Twin wheels, one each side of a leg, run on the inside of a robot's rubber track, and this is one of them. Its 25 mm axle lies 100 mm above the track's inner face, and the next axle is 218 mm away. Measured from the track's middle, the leg's side is at 19 mm, its bearing boss, 68 in diameter, ends at 36 level with the bearing (25 × 52 × 15, inner ring about 33.5 across), and the track's drive lugs begin at 53; axle head and nut clamp the wheel from outside at 46. A pair may carry 2.9 kN on a stair's edge, in grit and water, and twenty-four wheels are needed a year.

The rim should be as wide as leg and lugs allow, to spare the rubber. It runs from 22 to 51 mm off the track's middle, 3 mm clear of the leg and 2 mm clear of the lugs, which also keep the track on the wheels. To reach so far in, the rim laps over the bearing boss, and the web stands outside it.

I turn the wheel from 6061 bar, 200 mm across. Twenty-four a year are too few for a casting's pattern and machining. The rim is 8 mm thick on its inner part and the web also 8.

Only the bearing's inner ring turns with the wheel, so a nose of 33 mm stands 2 mm proud of the web and touches that ring alone. The face round it is relieved, or it would rub on the outer ring and the boss. The bore is 25.05, a sliding fit. The web has eight 9 mm holes.

CAD program (build123d, mm):

```python
"""Road wheel. z = 0 is the face of its nose, 36 from the track's middle, and z points away from the leg."""

import math
from types import SimpleNamespace as Sizes
from build123d import *

LEAD = 0.5
SLIP = 0.05


def ring_of(pcd, count, start=0):
    return [(pcd / 2 * math.cos(a), pcd / 2 * math.sin(a)) for a in (math.radians(start + 360 * k / count) for k in range(count))]


WHEEL_D = 200
WHEEL = Sizes(rim=(-14, 15), web=(2, 10), rim_wall=8, nose=33, holes=8, hole=9)
WHEEL_BEARING = (25, 52, 15)
DOWN = (Align.CENTER, Align.CENTER, Align.MAX)


def frames(at, points):
    return [(Pos(0, 0, at) if isinstance(at, (int, float)) else at) * Pos(*p) for p in points]


def drill(at, points, d, depth):
    """Holes down from a height or a frame."""
    with Locations(*frames(at, points)):
        Cylinder(d / 2, depth, align=DOWN, mode=Mode.SUBTRACT)


def turned(*points, lead=LEAD):
    """The half section through (diameter, z) points, with a lead-in chamfer on its square outside corners."""
    p, out = [Vector(d / 2, z) for d, z in points], []
    sense = sum(a.cross(b).Z for a, b in zip(p, p[1:] + p[:1]))
    for a, b, c in zip(p[-1:] + p, p, p[1:] + p[:1]):
        sharp = lead and b.X > 0 and (b - a).cross(c - b).Z * sense > 0 and abs((b - a).dot(c - b)) < 1e-6 and min((b - a).length, (c - b).length) > 3.2 * lead
        out += [b + (a - b).normalized() * lead, b + (c - b).normalized() * lead] if sharp else [b]
    with BuildSketch(Plane.XZ) as half:
        Polygon(*[(v.X, v.Y) for v in out], align=None)
    return half.sketch


def steps(*runs):
    """Section points from a first z and then (diameter, to z) runs."""
    ends = [runs[0], *[z for _, z in runs[1:]]]
    return [point for (d, z), before in zip(runs[1:], ends) for point in ((d, before), (d, z))]


def sleeve(outside, inside=None, lead=LEAD):
    """The half section between outside and inside runs; without an inside it is solid."""
    return turned(*steps(*outside), *steps(*(inside or (outside[0], (0, outside[-1][1]))))[::-1], lead=lead)


def wheel_blank(d):
    w, bore = WHEEL, WHEEL_BEARING[0]
    return sleeve((w.rim[0], (d, w.rim[1])), (w.rim[0], (d - 2 * w.rim_wall, 0), (bore + SLIP, w.web[1]), (d - 2 * w.rim_wall - 8, w.rim[1])))


d = WHEEL_D

w = WHEEL
with BuildPart() as disc:
    revolve(wheel_blank(d), Axis.Z)
    revolve(sleeve((0, (d - 2 * w.rim_wall, w.web[0])), (0, (w.nose, w.web[0])), lead=0), Axis.Z, mode=Mode.SUBTRACT)  # the nose that is left bears on the inner ring alone
    drill(w.web[1], ring_of(d - 62, w.holes), w.hole, w.web[1] - w.web[0])

result = disc.part
```
